Inside a robot joint a wire bundle, 5.2 mm thick in large joints and 3.9 mm in small ones, has to be tied down beside a round brake. The brake's end face has an M3 thread 5 mm in from its rim (5.5 mm in small joints), and a circuit board sits 6 mm above that face. Between the brake's rim and the housing's bore there are 15.5 mm of room in large joints, 9.5 mm in small ones. The bundle runs down along the brake. The same piece also ties a 5.2 mm bundle in the robot's foot, where the wires run across it; the M3 thread there is 4 mm in from the edge of its seat. The load is only the pull of the wires. With seven to a robot, 2,100 are needed a year.

A single M3 screw and a cable tie are enough, so this is a small angle of 1 mm 5052, laser cut and bent, with its edges tumbled because wires lie against it. The foot is 8 mm wide with a 3.4 mm hole. Under the board, 1 mm of sheet and a 3 mm screw head use 4 of the 6 mm.

The leg's outer face stands 9 mm from the screw. In a small joint that is 3.5 mm beyond the brake's rim, and the 3.9 mm bundle still fits before the housing. The leg is 10 mm long and hangs down beside the brake. A tie goes round it when the wires run along it. A 4 × 2 mm slot takes the tie when they run across, so one shape serves all seven places.

CAD program (FreeCAD, mm):

```python
"""Cable bracket, drawn with its leg up: z = 0 is the face under the screw's head, the other face of the foot lies on the brake."""

import math

import FreeCAD as App
import Part
from FreeCAD import Vector

TIE_REACH, TIE_WIDTH, TIE_LEG, TIE_T, TIE_SLOT, TIE_SLOT_Z = 9, 8, 10, 1, (4, 2), 6  # cable bracket
CLEAR = {2: 2.2, 3: 3.4, 4: 4.5, 5: 5.5, 6: 6.6, 8: 9}

bend_x = TIE_REACH - 2 * TIE_T  # the foot ends and the bend starts here
back_x = bend_x - (TIE_REACH + 3)


def point(x, z):
    """A point of the side profile."""
    return Vector(x, -TIE_WIDTH / 2, z)


def bend_middle(radius):
    """The middle of an arc of the bend, inside radius TIE_T."""
    d = radius * math.sqrt(0.5)
    return point(bend_x + d, 2 * TIE_T - d)


outer_arc = Part.Arc(point(bend_x, 0), bend_middle(2 * TIE_T), point(TIE_REACH, 2 * TIE_T))
inner_arc = Part.Arc(point(TIE_REACH - TIE_T, 2 * TIE_T), bend_middle(TIE_T), point(bend_x, TIE_T))
leg = Part.makePolygon([
    point(TIE_REACH, 2 * TIE_T),
    point(TIE_REACH, TIE_LEG),
    point(TIE_REACH - TIE_T, TIE_LEG),
    point(TIE_REACH - TIE_T, 2 * TIE_T),
])
foot = Part.makePolygon([
    point(bend_x, TIE_T),
    point(back_x, TIE_T),
    point(back_x, 0),
    point(bend_x, 0),
])
profile = Part.Wire([outer_arc.toShape()] + leg.Edges + [inner_arc.toShape()] + foot.Edges)
bracket = Part.Face(profile).extrude(Vector(0, TIE_WIDTH, 0))

hole = Part.makeCylinder(CLEAR[3] / 2, 3 * TIE_T, Vector(0, 0, -TIE_T))

# for the tie of a bundle that runs across the leg
slot = Part.makeBox(
    2 * TIE_T, TIE_SLOT[0], TIE_SLOT[1],
    Vector(TIE_REACH - TIE_T, -TIE_SLOT[0] / 2, TIE_SLOT_Z - TIE_SLOT[1] / 2),
)

result = bracket.cut(hole).cut(slot)
Part.show(result)
```
